A ball screw bends each knee and elbow of a walking robot through a tubular push rod. This part ends the rod and pivots on a collar clamped round the lower limb.

1. Pivot axis is the datum. The collar is 45 wide across its pads; an 8 mm shoulder screw enters each side. Flanged bushes 8 × 10 × 5.5, flange 1 thick and 15 across, are to be used.
2. Push rod: carbon tube 22 × 18, on the line through the pivot.
3. The limb's 32 mm tube passes through the pivot, square to its axis, and comes within 40° of the rod's line. It must not be touched.
4. The screw's tip carries a 14 mm washer and runs out through the rod's end when the rod is short.
5. Force along the rod: 2.75 kN either way.
6. Eight a year.

The fork has to reach round a tube that leans toward it, so the distance from pivot to web comes first. With cheeks 27 high and the tube at 40°, a web at 44 mm leaves 44 × sin 40° − 13.5 × cos 40° − 16 = 1.9 mm.

The gap is 47.2: the collar, two bush flanges and 0.2 of play. Each 4.5 mm cheek takes half the force, 1,375 / (10 × 4.5) = 31 MPa behind its bush. The web's inside corners have a 12 radius, which thickens it where the cheeks bend it.

The rod's tube is bonded 20 deep in a 22.2 socket. The glue carries 2,750 / (π × 22 × 20) = 2 MPa. A 16 mm hole runs on through the web for the screw's washer.

I mill it from 6061-T6: the plan view first, then each cheek is rounded from its own side, and both pivots are reamed in line.

CAD program (FreeCAD, mm):

```python
"""Rod fork. Straddles the collar; its pivot is the origin."""

import math

import FreeCAD as App
import Part
from FreeCAD import Vector

LEAD_IN = 0.5  # chamfer at every seat and shaft end
GLUE = 0.2  # on the diameter of a bonded socket or spigot; links are bonded in a jig that holds their pivots parallel
ROD_TUBE = (22, 18)
COLLAR_W = 45
END_WASHER = (14, 2)
SLEEVE_BORE = END_WASHER[0] + 1
ROD_FORK_H, ROD_FORK_WEB, ROD_FORK_SEAT, ROD_FORK_L, CHEEK_T = 27, 44, 47, 67, 4.5  # the web clears the forearm with the elbow on its stop
PIVOT_D, ROD_FORK_GAP = 8, COLLAR_W + 2.2
X = Vector(1, 0, 0)
Y = Vector(0, 1, 0)


def drill(shape, spot, way, d, depth):
    return shape.cut(Part.makeCylinder(d / 2, depth, spot, way))


def seat(shape, spot, way, d, depth):
    """A bore with a lead-in."""
    shape = drill(shape, spot, way, d, depth)
    return shape.cut(Part.makeCone(d / 2 + LEAD_IN, d / 2, LEAD_IN, spot, way))


def outline(points):
    """A flat shape through corners (x, y) or rounded corners (x, y, radius)."""
    corners = [Vector(p[0], p[1], 0) for p in points]
    spans = []  # the start, middle and end of each corner
    for i, p in enumerate(points):
        corner = corners[i]
        if len(p) == 2:
            spans.append((corner, corner, corner))
            continue
        back = (corners[i - 1] - corner).normalize()
        ahead = (corners[(i + 1) % len(corners)] - corner).normalize()
        angle = back.getAngle(ahead) / 2
        setback = p[2] / math.tan(angle)
        middle = corner + (back + ahead).normalize() * (p[2] / math.sin(angle) - p[2])
        spans.append((corner + back * setback, middle, corner + ahead * setback))
    edges = []
    for i, (start, middle, end) in enumerate(spans):
        edges.append(Part.LineSegment(spans[i - 1][2], start).toShape())
        if len(points[i]) > 2:
            edges.append(Part.Arc(start, middle, end).toShape())
    return Part.Face(Part.Wire(edges))


r, inner = ROD_FORK_H / 2, ROD_FORK_GAP / 2
# the cheeks run past the pivot end, which the side profile rounds off
half = [(2 * r, inner), (2 * r, inner + CHEEK_T), (-ROD_FORK_WEB + 2, inner + CHEEK_T, 10), (-ROD_FORK_WEB - 12, r, 6), (-ROD_FORK_L, r)]
plan = outline([(-ROD_FORK_WEB, inner, 12), *half, *[(p[0], -p[1], *p[2:]) for p in half[::-1]], (-ROD_FORK_WEB, -inner, 12)])
fork = plan.translated(Vector(0, 0, -ROD_FORK_H)).extrude(Vector(0, 0, 2 * ROD_FORK_H))

top, bottom = Vector(0, -COLLAR_W, r), Vector(0, -COLLAR_W, -r)
side = Part.Wire([
    Part.Arc(bottom, Vector(r, -COLLAR_W, 0), top).toShape(),
    *Part.makePolygon([top, top - X * ROD_FORK_L, bottom - X * ROD_FORK_L, bottom]).Edges,
])
fork = fork.common(Part.Face(side).extrude(Y * (2 * COLLAR_W))).removeSplitter()

fork = seat(fork, Vector(-ROD_FORK_L, 0, 0), X, ROD_TUBE[0] + GLUE, ROD_FORK_L - ROD_FORK_SEAT)
fork = drill(fork, Vector(-ROD_FORK_L, 0, 0), X, SLEEVE_BORE + 1, ROD_FORK_L)  # the screw's tip passes when the rod is short
fork = drill(fork, Vector(0, -COLLAR_W, 0), Y, PIVOT_D + 2, 2 * COLLAR_W)

result = fork.removeSplitter()
Part.show(result)
```
